Design the blade for the clockwise rotors, seen from above, of a battery spraying drone. Two blades fold on one hub, each on a 9.98 mm hardened bush that stands 39 mm from the rotor's axis; between its washers there are 9 mm of height for the root. The tips run on a 914 mm circle. Full thrust is 206 N a rotor at 3,750 rpm, and a full hover takes 104 N at 2,650 rpm for minutes on end. The blade swings through about a quarter of a turn to fold and is flung out again by the rotor. It meets sun, damp and spray, and breaks now and then, so it is replaced as a cheap spare; new aircraft alone take 3,600 a year.

A twisted aerofoil that is bought as a spare should come out of a mould finished, so I mould it in PA6 with 30 % glass.

It reaches 418 mm from the pivot. The chord is widest, 70 mm, or 66 mm in plan, at 110 mm out; pitch falls from 21 degrees at 78 mm to 8 at the tip, and thickness to 2 mm.

The root is a 30 mm disc, 9 mm thick, with a 10.2 mm bore. I estimate a pull of 2.5 kN at full thrust, which bears on the bush with 2,500 / (10 x 9) = 28 MPa. A solid 9 mm root would cool slowly and void. So six grooves, 2.4 mm wide, run along the pull in the underside and leave 4 mm ribs between them under a 3.3 mm skin. They start at least 14 mm from the pivot, past the bore. Round the bore, ten blind 2 mm holes core the eye instead, because the webs between them still carry load across its full width.

The part in CadQuery (millimetres):

```python
"""Blade CW."""

import math
import cadquery as cq

HUB_PITCH = 78
PROP_D, ROOT_D, ROOT_T = 914, 30, 9
BUSH_D = 10
BLADE_LENGTH = (PROP_D - HUB_PITCH) / 2
BLADE_ROWS = [(4, 14, -14, 0, 8.6), (22, 15, -16, 3, 8.4), (48, 22, -26, 14, 7), (78, 28, -34, 21, 5.6), (110, 30, -36, 20, 4.7), (155, 27, -32, 17, 4.5), (210, 24, -26, 14, 4.3),
              (270, 21, -21, 12, 3.8), (330, 17, -17, 10, 3.2), (380, 13, -14, 9, 2.6), (BLADE_LENGTH, 7, -12, 8, 2)]
BLADE_SKIN, RIB_GAP, RIB_PITCH, RIB_END = 3.3, 2.4, 6.4, 104  # the root keeps its full depth in ribs that run along its pull
RIB_STARTS = (14, 14, 28)                      # the grooves, from the middle outward, begin past the eye
EYE_HOLES, EYE_HOLE_D, EYE_HOLES_R = 10, 2, 10.5  # blind holes core the eye out; the webs between them let its whole width bear the pull


def tan(degrees):
    return math.tan(math.radians(degrees))


def blade_skins(row, hand):
    """Upper and lower skin of the aerofoil at one station, each from the leading to the trailing edge."""
    x, lead, trail, pitch, thick = row
    blend = min(1, (x - BLADE_ROWS[0][0]) / 70)  # from the oval shank into the aerofoil
    skins = []
    for side in (1, -1):
        points = []
        for u in (0, 0.02, 0.08, 0.2, 0.38, 0.58, 0.76, 0.9, 0.98, 1):
            y, oval = lead + (trail - lead) * u, 2 * math.sqrt(u * (1 - u))
            half = thick / 2 * oval * (1 + blend * 0.9 * (0.4 - u))
            camber = blend * 0.1 * (lead - trail) * u * (1 - u)
            points.append(cq.Vector(x, hand * y, y * tan(pitch) + camber + side * half))
        skins.append(cq.Edge.makeSpline(points, parameters=list(range(len(points)))))
    return skins


def blade_root():
    root = (
        cq.Workplane("XZ")
        .polyline([(0, -ROOT_T / 2), (ROOT_D / 2 - 0.5, -ROOT_T / 2), (ROOT_D / 2, 0), (ROOT_D / 2 - 0.5, ROOT_T / 2), (0, ROOT_T / 2)])
        .close()
        .revolve(360, (0, 0), (0, 1))
    )
    # a flat for the gate
    return root.cut(cq.Workplane("XY").box(ROOT_D, 2 * ROOT_D, 2 * ROOT_T).translate((0.2 - ROOT_D, 0, 0)))


def solid_blade(hand):
    blade = cq.Solid.makeLoft([cq.Wire.assembleEdges(blade_skins(row, hand)) for row in BLADE_ROWS])
    return cq.Workplane(obj=blade).union(blade_root())


def root_grooves(solid):
    low = -12
    flare = -2 * low * tan(0.6)
    plan = (
        cq.Workplane("XY", origin=(0, 0, low))
        .polarArray(EYE_HOLES_R, 0, 360, EYE_HOLES)
        .circle((EYE_HOLE_D + flare) / 2)
    )
    for k, start in enumerate(RIB_STARTS):
        plan = (
            plan.pushPoints([((start + RIB_END) / 2, s * (k + 0.5) * RIB_PITCH) for s in (-1, 1)])
            .slot2D(RIB_END - start, RIB_GAP + flare)
        )
    return plan.extrude(-2 * low, taper=0.6).intersect(solid.translate((0, 0, -BLADE_SKIN)))


hand = -1

solid = solid_blade(hand)
bore = cq.Workplane("XY").circle(BUSH_D / 2 + 0.1).extrude(ROOT_T, both=True)

result = solid.cut(root_grooves(solid)).cut(bore)
```
